- Covers a robot vacuum's main roller, carries its drive and leads the dirt to the bin.
- Datum: roller axis, 18 mm above the floor; x from the middle, y forward, z up.
- Roller: 36 mm diameter, 156 mm long, 1300 rpm.
- The unit floats on 3 mm pins at y 35, z 4, held by chassis ribs at x ±67. It swings up 7° and down 3°, and rests on the floor by its weight.
- Well roof at z 38.6. When the robot is lifted, a cover at z -6, x 92.5 to 104, stops the drop.
- Drive case, left: face at x -83, round pilot 21 mm, screws at y ±17.5, z 20.
- Bearing cap, right: block 11.9 mm wide, put in from below with the roller.
- Bellows: opening 56 x 15 mm at y -21, z 20.5.
- A guard's snap hooks catch at x ±52, z -4.
- Suction 7000 Pa; 200,000 a year.

One ABS moulding keeps roller, drive and air way in line while they float together.

The hood's inside radius is 19.5 mm, so the roller has 1.5 mm of air around it; the wall is 1.8 mm. Behind the roller the hood rises into a scoop 66 mm wide that ends in the bellows' opening. At full lift the scoop meets the well's roof.

Both ends are open at the bottom. The left slot, 21.2 mm wide, centres the drive's pilot. The right one narrows from 12.3 to 12.0 mm and closes on the bearing cap as it goes up. The roller therefore comes out downward with the housing in place.

Two arms reach forward to the pivot pins. Two bosses on the left take the drive's screws. Short ledges at x ±52 hold the guard, and a lug on the right limits the drop.

The part in CadQuery (millimetres):

```python
"""Roller housing.

The origin is on the floor under the robot's middle; the roller's axis, the brief's datum, lies at y 16, z 18.
"""

import math
import cadquery as cq

WALL = 2
DRAFT = 0.6  # degrees
SMALL_BOSS = 4.8
SMALL_PILOT = 1.75
PIN_GRIP = 0.025
BELLY_Z = 10
INLET_Z, INLET_SIZE = 38.5, (56, 15)
ROLLER = (16, 18)
HOOD_R, HOOD_X, HOOD_Z, SCOOP_X, SCOOP_TOP = 19.5, 82, 6, 33, 50
FLOAT_PIVOT = (51, 22)
FLOAT_ARM_X = (59, 65.6)
FLOAT_DROP = 3
ROLLER_EARS = ((20, 17.5), (20, -17.5))
GUARD_HOOK_X = 52
GUARD_CATCH_Z = 14


def across(x):
    """A workplane at x, with the outline in y and z."""
    return cq.Workplane("YZ", origin=(x, 0, 0))


def block(x0, x1, y0, y1, z0, z1, draft=DRAFT):
    """A block that has its full size at z0 and narrows toward z1."""
    base = cq.Workplane("XY", origin=((x0 + x1) / 2, (y0 + y1) / 2, z0)).rect(abs(x1 - x0), abs(y1 - y0))
    return base.extrude(z1 - z0, taper=draft) if draft else base.extrude(z1 - z0)


def lean(height, draft=DRAFT):
    """What a wall loses to its draft over this height."""
    return height * math.tan(math.radians(draft))


def hood_body(wall):
    """The half-round hood over the roller with the scoop behind it; wall 0 gives the room inside."""
    y, z = ROLLER
    r = HOOD_R + wall
    arch = (
        across(-HOOD_X - 5)
        .moveTo(y - r - 0.25, HOOD_Z)
        .lineTo(y + r + 0.25, HOOD_Z)
        .lineTo(y + r, z)
        .threePointArc((y, z + r), (y - r, z))
        .close()
        .extrude(2 * (HOOD_X + 5))
        .intersect(block(-HOOD_X + 1.8 - wall, HOOD_X - 1.8 + wall, -50, 80, HOOD_Z, 60))
    )
    top = SCOOP_TOP - 1.8 + wall
    scoop = (
        across(-50)
        .polyline([(y - r + 0.1, z), (y + 12, z), (y + 12, z + r - 4), (y - 8, top), (y - r + 0.45, top)])
        .close()
        .extrude(100)
        .intersect(block(-SCOOP_X + 1.8 - wall, SCOOP_X - 1.8 + wall, -50, 80, HOOD_Z, 60))
    )
    return arch.union(scoop)


HOOD_REAR, HOOD_FRONT = ROLLER[0] - HOOD_R - 1.8, ROLLER[0] + HOOD_R + 1.8
ROLLER_CASE_X = -HOOD_X - 1
ROLLER_MOUNTS = [(ROLLER[0] - v, ROLLER[1] + u) for u, v in ROLLER_EARS]
FLOAT_LUG = (HOOD_X - 1, 100, 26, 34)
FLOAT_LUG_Z = round(BELLY_Z + WALL + lean(FLOAT_PIVOT[0] - FLOAT_LUG[2], FLOAT_DROP), 2)


def make_roller_housing():
    y, z = ROLLER
    housing = hood_body(1.8)
    for x in (GUARD_HOOK_X, -GUARD_HOOK_X):  # catches for the guard
        housing = housing.union(block(x - 5, x + 5, HOOD_REAR - 1.1, HOOD_FRONT + 1.1, HOOD_Z, GUARD_CATCH_Z))

    for side in (1, -1):  # arms to the pivot
        inner, outer = side * FLOAT_ARM_X[0], side * FLOAT_ARM_X[1]
        z0, z1 = FLOAT_PIVOT[1] - 3.4, FLOAT_PIVOT[1] + 3.4
        arm = block(inner, inner + side * 2.4, HOOD_FRONT - 3, FLOAT_PIVOT[0], z0, z1)
        eye = block(inner, outer, FLOAT_PIVOT[0] - 3.3, FLOAT_PIVOT[0] + 3.3, z0, z1)
        housing = housing.union(arm.union(eye))

    for my, mz in ROLLER_MOUNTS:  # bosses for the gear case
        inward = math.copysign(1, y - my)
        r = SMALL_BOSS / 2
        foot = (
            across(ROLLER_CASE_X)
            .moveTo(my - inward * r, mz)
            .threePointArc((my, mz + r), (my + inward * r, mz))
            .lineTo(my + inward * 12, mz)
            .lineTo(my - inward * 2.9, z + 4)
            .close()
            .extrude(3.2)
        )
        stem = (
            across(ROLLER_CASE_X + 3)
            .polyline([(my - 2.39, mz), (my - 2.6, z + 6), (my + 2.6, z + 6), (my + 2.39, mz)])
            .close()
            .extrude(5)
            .union(across(ROLLER_CASE_X + 3).center(my, mz).circle(r).extrude(5))
            .intersect(block(-100, ROLLER_CASE_X + 7.3, -50, 80, z, 60))
        )
        housing = housing.union(foot).union(stem)

    # drops on the bottom cover when the robot is lifted
    housing = housing.union(block(*FLOAT_LUG, FLOAT_LUG_Z, FLOAT_LUG_Z + 2.6, draft=0))
    housing = housing.cut(hood_body(0))

    # for the gear case's pilot
    housing = housing.cut(across(-HOOD_X - 2).center(y, z - 10).slot2D(20 + 21.2, 21.2, 90).extrude(5))

    cap_slot = (
        across(HOOD_X - 3)
        .polyline([(y - 6.17, HOOD_Z), (y + 6.17, HOOD_Z), (y + 5.98, z + 6), (y - 5.98, z + 6)])
        .close()
        .extrude(4)
    )
    inlet = (
        cq.Workplane("XZ", origin=(0, HOOD_REAR + 2.6, 0))
        .center(0, INLET_Z)
        .rect(*INLET_SIZE)
        .extrude(3.6)
        .edges("|Y")
        .fillet(3)
    )
    housing = housing.cut(cap_slot).cut(inlet)

    housing = housing.cut(across(ROLLER_CASE_X).pushPoints(ROLLER_MOUNTS).circle(SMALL_PILOT / 2).extrude(5.8))
    for side in (1, -1):
        pin = (
            across(side * FLOAT_ARM_X[1])
            .center(*FLOAT_PIVOT)
            .circle((3 - PIN_GRIP) / 2)
            .extrude(side * (FLOAT_ARM_X[0] - FLOAT_ARM_X[1]))
        )
        housing = housing.cut(pin)
    return housing


result = make_roller_housing()
```
